This is the back half of a toy robot's head. Datum: the neck's axis at the lower rim; the seam plane holds that axis. The front half is a 40 mm radius dome centred 22.5 mm up, on a 41 mm skirt, with a lip reaching 1.3 mm past the seam and screw posts at ±22 mm, 49.5 up, and ±28.5 mm, 6 up. Two raised shapes run on across the seam: a crest 1 mm proud of the dome, 44.4 mm wide there, and a plinth under the knob, 15 mm wide at its top, 64.5 up.

Caught in the seam are a neck hexagon, 14 mm across flats, in a groove 1.1 to 3.1 up; ear caps 22.5 up, 25.4 mm across, with 28.4 mm flanges whose backs are 33.9 mm out; and a knob with an 8.2 mm stem on an 18 x 12 mm foot, 53.5 up. The visor's back edge, 19 mm ahead, needs backing. A 28 mm speaker faces rearward, its rim 33 mm behind the seam and 20.5 up. Knob and ears each take 70 N for ten seconds. Yearly need: 100,000.

Everything caught in the seam has to drop in from the front, so I leave those openings as half-holes that run out at the seam. ABS, injection moulded with a 1.8 mm wall, then draws straight backward and forward without slides.

A floor across the skirt carries the half hexagon and drives the neck. It tapers from 2.6 mm at the back to about 1.8 mm at the seam, which fits the 2 mm groove. The roof holds the knob's foot down against a pull; a shelf below takes a push, and two webs stop it twisting.

Two ribs on each side run forward past the seam. Their sides back the ear's flange, and their ends stand 0.2 mm behind the visor. Four tubes take recessed screws, seated 2.9 mm behind the seam.

The speaker sits in a moulded ring behind a pattern of 67 holes, 1.4 mm wide. Holes that would cut into the ring are blind, so the pattern looks complete and the seat stays whole.

The model, in FreeCAD:

```python
"""Head rear. The neck's axis is z and the seam y = 0, with y backward; the lower rim, the brief's datum, lies at z = 79."""

import math
import FreeCAD as App
import Part
from FreeCAD import Vector

RIB_DRAFT = 0.6
WALL = 1.8  # head and body shells
LAP, LAP_T = 1.3, 0.95  # the front shells' lip reaches into the rear ones
SCREW_HOLE = 2.4
RECESS_D = 4.8
TUBE_D = 7.2
SCREW_FLOOR = 1.6
NECK_HEX = 14
DECK_Z = (79.8, 82.4)  # the head's floor, at its root
HEAD_R, HEAD_Z, HEAD_RIM_R, HEAD_RIM_Z = 40, 101.5, 41, 79
HEAD_GROOVE = [(40.2, 96.3), (39.3, 98.6), (39.3, 101.2)]
CREST_PROUD, CREST_EDGE_R = 1.0, 1.2
CREST_HALF = [(0, -36.7, 0), (5.5, -36.7, 20), (16, -32.8, 6), (20.6, -22, 30), (22.2, 0, 0), (21.6, 22, 14), (13, 32, 14), (0, 32.3, 0)]  # x, y, corner radius
PLINTH_W, PLINTH_L, PLINTH_Z, PLINTH_TOP_W, PLINTH_TOP_L, PLINTH_TOP_Z = 18.4, 24, 138.8, 15, 16.6, 143.5
HEAD_SCREWS = [(-22, 128.5), (22, 128.5), (-28.5, 85), (28.5, 85)]
GRILLE_Z, GRILLE_ROWS, GRILLE_COLUMNS, GRILLE_PITCH, GRILLE_D = 91.3, 5, 13, (3.6, 2.1), 1.4
VISOR_BACK_Y = -19
EAR_D = 25.4
EAR_FLANGE_X = (33.9, 35.3)
EAR_RIB_W, EAR_RIB_T, EAR_RIB_Z = 8.6, 2.2, 6
STEM_D = 8.2
ANCHOR, ANCHOR_Z, ANCHOR_PLAY = (18, 12), 132.5, 0.1  # the block at the stem's foot, which the head's shells shut in
SPEAKER_D, SPEAKER_Y, SPEAKER_Z = 28, 33, 99.5
AXES = {"x": App.Rotation(Vector(1, 1, 1), 120), "z": App.Rotation()}


def tan(degrees):
    return math.tan(math.radians(degrees))


def slot(a, b, width):
    """Round-ended, from centre a to centre b."""
    a, b = Vector(*a, 0), Vector(*b, 0)
    along = (b - a).normalize() * (width / 2)
    across = Vector(-along.y, along.x, 0)
    return Part.Wire([
        Part.Arc(a + across, a - along, a - across).toShape(),
        Part.LineSegment(a - across, b - across).toShape(),
        Part.Arc(b - across, b + along, b + across).toShape(),
        Part.LineSegment(b + across, a + across).toShape(),
    ])


def figure(corners):
    """A polygon of corners (u, v) or (u, v, radius)."""
    points = [Vector(c[0], c[1], 0) for c in corners]
    bends = []
    for i, corner in enumerate(corners):
        radius = corner[2] if len(corner) == 3 else 0
        p = points[i]
        back = (points[i - 1] - p).normalize()
        ahead = (points[(i + 1) % len(points)] - p).normalize()
        half = back.getAngle(ahead) / 2
        reach = radius / math.tan(half)
        middle = p + (back + ahead).normalize() * (radius / math.sin(half) - radius)
        bends.append((radius, p + back * reach, middle, p + ahead * reach))
    edges = []
    for (radius, first, middle, last), following in zip(bends, bends[1:] + bends[:1]):
        if radius:
            edges.append(Part.Arc(first, middle, last).toShape())
        edges.append(Part.LineSegment(last, following[1]).toShape())
    return Part.Wire(edges)


def both_sides(half):
    """The corners of a symmetric figure from those of its right half, which begins and ends on the middle."""
    return half[1:-1] + [(-u, *rest) for u, *rest in half[-2:0:-1]]


def prism(outline, axis, start, end):
    """The outline drawn along an axis from start to end."""
    solid = Part.Face(outline).extrude(Vector(0, 0, end - start))
    turn = AXES[axis]
    solid.Placement = App.Placement(turn.multVec(Vector(0, 0, start)), turn)
    return solid


def block(x0, x1, z0, z1, start, end, draft=RIB_DRAFT):
    """A rectangle, full size at start, drawn along y to end; its sides lean in by the draft."""
    lean = abs(end - start) * tan(draft)
    full = (x0, x1, z0, z1)
    small = (x0 + lean, x1 - lean, z0 + lean, z1 - lean)
    (y0, a), (y1, b) = sorted([(start, full), (end, small)])
    return Part.makeWedge(a[0], y0, a[2], b[2], b[0], a[1], y1, a[3], b[3], b[1])


def turned(profile, at):
    """A solid of revolution along y from corners (radius, y)."""
    x, z = at
    c, s = math.cos(math.radians(37)), math.sin(math.radians(37))
    points = [Vector(x + r * c, y, z + r * s) for r, y in profile]
    face = Part.Face(Part.makePolygon(points + points[:1]))
    return face.revolve(Vector(x, 0, z), Vector(0, 1, 0), 360)


def post(at, d, start, end, draft=0.0):
    """A round post or hole of diameter d at start, which widens toward end by the draft."""
    return turned([(0, start), (d / 2, start), (d / 2 + abs(end - start) * tan(draft), end), (0, end)], at)


def pair(solid):
    return [solid, solid.mirror(Vector(0, 0, 0), Vector(1, 0, 0))]


def slab(y0, y1):
    return Part.makeBox(140, y1 - y0, 200, Vector(-70, y0, -30))


def ball(radius, z):
    solid = Part.makeSphere(radius)
    turn = App.Rotation(Vector(0, 1, 0), 90) * App.Rotation(Vector(0, 0, 1), 90)
    solid.Placement = App.Placement(Vector(0, 0, z), turn)
    return solid


def seam_notch(z, d):
    """A round hole in the seam, drawn out toward the other shell."""
    return slot((0, z), (-d, z), d)


def screw_recess(at):
    return post(at, RECESS_D, LAP + SCREW_FLOOR, 50, RIB_DRAFT)


def hexagon(across):
    """Corners on the x axis; drawn out toward the other shell."""
    r, h = across / math.sqrt(3), across / 2
    return figure([(r, -h), (r, 0), (r / 2, h), (-r / 2, h), (-r, 0), (-r, -h)])


def head_form(inset):
    """The dome on its skirt; the hollow forms run out below."""
    r, rim = HEAD_R - inset, HEAD_RIM_R - inset
    if inset:
        skirt = [(0, 70), (rim + 0.4, 70), (r + 0.2, HEAD_GROOVE[0][1])]
    else:
        skirt = [(0, HEAD_RIM_Z), (rim, HEAD_RIM_Z), *HEAD_GROOVE]
    points = [Vector(0, -u, z) for u, z in [(0, HEAD_Z + r), *skirt, (r, HEAD_Z)]]
    middle = Vector(0, -r * math.sqrt(0.5), HEAD_Z + r * math.sqrt(0.5))
    dome = Part.Arc(points[-1], middle, points[0]).toShape()
    face = Part.Face(Part.Wire(Part.makePolygon(points).Edges + [dome]))
    return face.revolve(Vector(0, 0, 0), Vector(0, 0, 1), 360)


def crest():
    cap = ball(HEAD_R + CREST_PROUD, HEAD_Z).common(prism(figure(both_sides(CREST_HALF)), "z", 108, 150)).Solids[0]
    edges = [e for f in cap.Faces if isinstance(f.Surface, Part.Sphere) for e in f.Edges if e.CenterOfMass.z > 110]
    return cap.makeFillet(CREST_EDGE_R, edges)


def plinth():
    """Half of the block under the knob, narrowing away from the seam."""
    outlines = []
    for z, w, length in ((PLINTH_Z, PLINTH_W, PLINTH_L), (PLINTH_TOP_Z, PLINTH_TOP_W, PLINTH_TOP_L)):
        wide = w / 2 + tan(1.5)
        narrow = w / 2 - length / 2 * tan(1.5)
        points = [Vector(wide, -1, z), Vector(narrow, length / 2, z), Vector(-narrow, length / 2, z), Vector(-wide, -1, z)]
        outlines.append(Part.makePolygon(points + points[:1]))
    solid = Part.makeLoft(outlines, True, True)
    solid = solid.common(block(-20, 20, 130, PLINTH_TOP_Z - 0.01, -1, 15, 1.5)).Solids[0]
    edges = [e for e in solid.Edges if e.CenterOfMass.z > PLINTH_Z + 1 and e.CenterOfMass.y > 0]
    return solid.makeFillet(0.6, edges)


def head_notches():
    """The openings in the seam: ears and knob."""
    ear = seam_notch(HEAD_Z, EAR_D + 0.3)
    return [prism(ear, "x", EAR_FLANGE_X[1] - 0.5, 46),
            prism(ear, "x", -46, 0.5 - EAR_FLANGE_X[1]),
            prism(slot((0, 0), (0, -STEM_D), STEM_D + 0.2), "z", ANCHOR_Z + 4, 146)]


def neck_key():
    return prism(hexagon(NECK_HEX + 0.2), "z", DECK_Z[0] - 0.3, DECK_Z[1] + 0.3)


def anchor_seat():
    """A shelf under the knob's anchor takes a push, and two webs against its flat side a twist."""
    w, length = ANCHOR
    top = ANCHOR_Z - ANCHOR_PLAY + 26 * tan(RIB_DRAFT)
    return [block(-w / 2, w / 2, top - 2, top, 26, -2),
            *pair(block(w / 2 - 2.8, w / 2 - 1, top - 1, 142, 26, length / 2 + ANCHOR_PLAY))]


def head_shell(inside):
    room = head_form(WALL).cut([block(-45, 45, *DECK_Z, 40, -2), *inside])
    room = room.cut(anchor_seat())
    shell = head_form(0).fuse([crest(), plinth()])
    shell = shell.common(slab(0, 60))
    shell = shell.cut(head_form(LAP_T).common(slab(-1, LAP)))
    shell = shell.cut(room)
    shell = shell.cut(head_notches())
    return shell.cut(neck_key())


def grille():
    du, dv = GRILLE_PITCH
    return [((k - (count - 1) / 2) * du, GRILLE_Z + (row - (GRILLE_ROWS - 1) / 2) * dv) for row in range(GRILLE_ROWS) for count in [GRILLE_COLUMNS + row % 2] for k in range(count)]


def make_head_rear():
    r = SPEAKER_D / 2
    seat = turned([(r - 1.8, 42), (r - 1.6, SPEAKER_Y), (r + 0.05, SPEAKER_Y), (r + 0.2, SPEAKER_Y - 1.8), (r + 1.2, SPEAKER_Y - 1.8), (r + 1.4, 42)], (0, SPEAKER_Z))
    tubes = [post(at, TUBE_D, -2, 40, RIB_DRAFT) for at in HEAD_SCREWS]
    rib_x = EAR_FLANGE_X[0] + 0.1
    limit = head_form(WALL).translated(Vector(0, 1, 0))
    backing = [block(rib_x - EAR_RIB_W, rib_x, z - EAR_RIB_T / 2, z + EAR_RIB_T / 2, 30, VISOR_BACK_Y + 0.2).common(limit)
               for z in (HEAD_Z - EAR_RIB_Z, HEAD_Z + EAR_RIB_Z)]
    shell = head_shell([seat, *tubes])
    shell = shell.fuse([copy for rib in backing for copy in pair(rib)])  # they back the ear caps and the visor
    shell = shell.cut([screw_recess(at) for at in HEAD_SCREWS])
    shell = shell.cut([post(at, SCREW_HOLE, 0, 5) for at in HEAD_SCREWS])
    shell = shell.cut([post(at, GRILLE_D, 44, grille_floor(at)) for at in grille()])
    return shell.removeSplitter()


def grille_floor(at):
    """Holes over the speaker's seat are blind."""
    blind = abs(math.dist(at, (0, SPEAKER_Z)) - SPEAKER_D / 2 + 0.2) < 2.6
    return math.sqrt((HEAD_R + 0.4) ** 2 - at[0] ** 2) - 1.1 if blind else 28


result = make_head_rear()
Part.show(result)
```
